This wheel drives the rubber belt of a small track pod, outdoors in rain and grit. The drive inside it may warm it to 60 °C. Axial positions are taken from the wheel's middle.

- Belt: 80 wide, inner face at radius 54.7, pitch line at radius 55.7. Its lugs stand at 25 mm pitch in one central row, 18 wide, 6 high, 10 long at the foot and 7 at the top.
- Bearings: two sealed 6813 (65 × 85 × 10) on a fixed housing, with their inner faces 12 either side of the middle. The load stands still while the outer rings turn.
- On one side a fixed flange, 83 across, reaches in to 23.5 from the middle.
- On the other a steel disc, 106.6 across and 2 thick, lies 26 from the middle and brings the torque: 5.4 N m, 10 at peak.
- Four wheels per machine, 4,000 a year.

At 25 mm pitch on a radius of 55.7 the wheel has 14 teeth. They run over its full 52 width, so they carry the belt as well as drive the lugs. Each is 11.6 wide, which leaves a gap of 12.9 for a lug of 10.

4,000 a year pay for a mould. I choose PBT-GF30 because it takes up little water: the outer rings turn under load and would creep in a seat that swells. The seats are bored after moulding to 84.82, 0.18 tight. Warming by 40 K opens them by roughly 0.10. Fourteen small ribs stop the bearings 12 from the middle, and the mouths flare to 85.8, which leads the bearings in.

Every tooth is cored, to keep the plastic thin. Seven of the cores, on a radius of 48.5, take the disc's thread-forming screws: 10 N m / 0.0485 m / 7 = 29 N each.

CAD program (CadQuery, mm):

```python
"""Sprocket. Its hollow teeth carry the belt and drive the lugs; a 6813 bearing sits in each end"""

from math import radians, tan
import cadquery as cq

DRAFT = 0.6  # mould draft, degrees; the teeth's cores have 0.52
PILOT = {2.9: 2.3, 3.5: 2.8, 4.2: 3.4, 4.8: 3.8}  # cored holes for thread-forming screws
WHEEL_R = 54.7
TEETH = 14
WHEEL_W = 26
SEAT_Z = 12
TOOTH = 11.6
TOOTH_R = 48.5


def slope(angle):
    return tan(radians(angle))


def ring_of(body, r, count, start=0):
    return (
        cq.Workplane("XY")
        .polarArray(r, start, 360, count)
        .eachpoint(lambda loc: body.moved(loc), useLocalCoordinates=True)
    )


def section(length, width, r):
    return cq.Sketch().rect(length, width).vertices().fillet(r)


SEATS = {6813: 84.82, 6201: 31.9}  # the outer rings turn under the load, so these fits stay tight when warm and wet

crown, seat = WHEEL_W * slope(DRAFT), SEATS[6813] / 2

inner, outer = seat + 0.3, WHEEL_R - 0.05
tooth = (
    cq.Workplane("XY")
    .placeSketch(
        section(outer - inner, TOOTH, 4.5),
        section(outer - inner - 2 * crown, TOOTH - 2 * crown, 4.5 - crown).moved(
            cq.Location(cq.Vector(0, 0, WHEEL_W))
        ),
    )
    .loft(ruled=True)
)

grow = 2 * SEAT_Z * slope(DRAFT)
shoulder = (
    cq.Workplane("XY")
    .rect(3 + grow, 1.8 + grow)
    .workplane(offset=SEAT_Z)
    .rect(3, 1.8)
    .loft(ruled=True)
)

wheel = (
    cq.Workplane("XZ")
    .polyline(
        [
            (seat - 0.375, 0),
            (seat + 2.3 + crown, 0),
            (seat + 2.3, WHEEL_W),
            (seat + 0.5, WHEEL_W),
            (seat, SEAT_Z + 10),
            (seat, SEAT_Z),
            (seat - 0.25, SEAT_Z),
        ]
    )
    .close()
    .revolve(360, (0, 0, 0), (0, 1, 0))
    .union(ring_of(tooth.val(), (inner + outer) / 2, TEETH))
    .union(ring_of(shoulder.val(), seat - 0.5, TEETH, 180 / TEETH))
)

for d, start in ((PILOT[4.8] - 0.1, 0), (5.6, 360 / TEETH)):  # every second core takes a screw of the drive disc
    core = cq.Solid.makeCone(d / 2, d / 2 + WHEEL_W * slope(0.52), WHEEL_W)
    wheel = wheel.cut(ring_of(core, TOOTH_R, TEETH // 2, start))

result = wheel.mirror("XY", union=True)
```
